A laboratory robot shows its state by a glowing line round the front of its tower, and this part carries the light there. It lies in a 4 mm gap between a flat sheet and the lid above. With x from the middle and y to the rear, the tower is 180 mm wide, its front is at y = -57 with R24 corners, and the line ends at y = 27, where side panels begin. White LEDs sit on a board whose front edge is at y = -44, between x = ±52. Two round pillars of the lid, 8 mm across, come down at x = ±62, y = -44. Screw heads on the sheet reach out to x = ±81.9 at y = 0. Use is indoors, with 500 needed yearly.

The part is flat, so it is cut by laser from 4 mm acrylic sheet. The sheet must be extruded, which keeps to 4 ± 0.2 mm, and the lid's screws can draw down the last 0.2 mm. Cast sheet may be 4.8 mm thick and would hold the lid up.

The cut edge comes out clear, which suits the inner edge, where light enters, so that needs no polishing. The outer edge, which the user sees, can't stay as cut. Light would pass straight through the two parallel edges, so the LEDs would show as single points, and the 60 mm of straight line along each side would get only stray light. After cutting, the whole outer edge is therefore rubbed matt with 240 grit paper, so that it scatters the light. Since the LEDs end at x = ±52, a first sample must show whether the sides then glow brightly enough.

The outline follows the tower, and the strip is 8 mm wide. That puts its inner edge at x = ±82, just outside the screw heads. In front the inner edge is at y = -49, 5 mm from the LED board.

The lid above and the sheet below trap it in height. Sideways it is held by two eyes, each 16 mm across with an 8.5 mm hole, which grow out of the strip's inner corners and go round the lid's pillars. No screw or glue is needed, and the strip lifts out once the lid is off.

The model, in CadQuery:

```python
"""Light guide, cut by laser from 4 mm extruded acrylic sheet.

After cutting, the whole outer edge is rubbed matt with 240 grit paper; the inner edge stays clear.
"""

import cadquery as cq

HALF = 90  # half the width
HOOD_Y = -57
HOOD_R = 24
HOOD_SEAM_Y = 27
STRIP_Z, STRIP_H, STRIP_W = 552, 4, 8
BOSS_D = 8

CAP_BOSSES = [(62, -44), (-62, -44)]


def hood_plate(inset=0):
    """The outline of the tower's top, forward of the hood's seam, as a plate."""
    front = HOOD_Y + inset
    return (
        cq.Workplane("XY", origin=(0, (front + HOOD_SEAM_Y) / 2, STRIP_Z))
        .rect(2 * (HALF - inset), HOOD_SEAM_Y - front)
        .extrude(STRIP_H)
        .edges("|Z")
        .edges("<Y")
        .fillet(HOOD_R - inset)
    )


plane = cq.Workplane("XY", origin=(0, 0, STRIP_Z))

# eyes round the cap's front bosses
eyes = plane.pushPoints(CAP_BOSSES).circle(BOSS_D).extrude(STRIP_H)
holes = plane.pushPoints(CAP_BOSSES).circle(BOSS_D / 2 + 0.25).extrude(STRIP_H)

result = hood_plate().cut(hood_plate(STRIP_W)).union(eyes).cut(holes)
```
